- Upper half of the clamp that holds a drone's leg to a 22.2 mm horizontal tube.
- The lower half is 34 mm wide and 20 mm long. Its top face is 0.25 mm below the tube's axis.
- It has two M2.5 threads, 14.2 mm each side of the axis, at mid-length. The screws are 12 mm long with 4.5 mm heads.
- A touchdown puts 230 N upward on the leg, 51 mm outboard of the clamp's middle.
- Nothing limits the height above the tube.
- Outdoors; removed when a leg is changed.
- 80 a year.

When the leg is pushed up off-centre, the tube bears on the end of the lower half, 10 mm from the screws. The 11.7 N m then makes about 1,170 N there. Less the 230 N of push, some 940 N pulls on this cap, or 470 N per screw.

The cap is an arch of 13 mm radius over a 22.25 mm bore, 1.9 mm thick, with a flat ear on each side. It matches the lower half's 34 × 20 mm. The ears are 3.75 mm thick and start 0.25 mm above the axis, so a 0.5 mm gap remains for tightening.

The screws stand so close to the crown that their heads would foul its fillets. A 4.8 mm spot face cuts each a flat seat.

The constant section is milled upright from aluminium. The spot faces and 2.9 mm holes are made with it lying in the vise.

The part in CadQuery (millimetres):

```python
"""Leg cap."""

import math

import cadquery as cq

M25_CLEAR = 2.9
M25_SPOT = 4.8
CLAMP_SLIT = 0.5
CLAMP_BORE = 22.25
LEG_GAP = 34
SADDLE_L = 20
CAP_R, CAP_EAR, CAP_SCREW_Y = 13, 4, 14.2
CAP_FILLET = 3
SIDES = (-1, 1)


def crowned_section(radius, width, ear, slit):
    """Half of a clamp: a round crown between two flat ears."""
    # centre of the fillet between crown and ear, and where it meets the crown
    fillet_y = ear + CAP_FILLET
    fillet_x = math.sqrt((radius + CAP_FILLET) ** 2 - fillet_y**2)
    crown_x = fillet_x * radius / (radius + CAP_FILLET)
    crown_y = fillet_y * radius / (radius + CAP_FILLET)
    return (
        cq.Workplane("YZ")
        .moveTo(-width / 2, slit / 2)
        .lineTo(width / 2, slit / 2)
        .lineTo(width / 2, ear)
        .lineTo(fillet_x, ear)
        .tangentArcPoint((crown_x, crown_y), relative=False)
        .threePointArc((0, radius), (-crown_x, crown_y))
        .tangentArcPoint((-fillet_x, ear), relative=False)
        .lineTo(-width / 2, ear)
        .close()
    )


bore = cq.Workplane("YZ").circle(CLAMP_BORE / 2).extrude(SADDLE_L, both=True)
screws = [(0, s * CAP_SCREW_Y) for s in SIDES]

cap = (
    crowned_section(CAP_R, LEG_GAP, CAP_EAR, CLAMP_SLIT)
    .extrude(SADDLE_L / 2, both=True)
    .cut(bore)
    .copyWorkplane(cq.Workplane("XY", origin=(0, 0, CAP_EAR)))
    .pushPoints(screws)
    .circle(M25_SPOT / 2)
    .cutBlind(CAP_R)
    .pushPoints(screws)
    .hole(M25_CLEAR)
)

result = cap
```
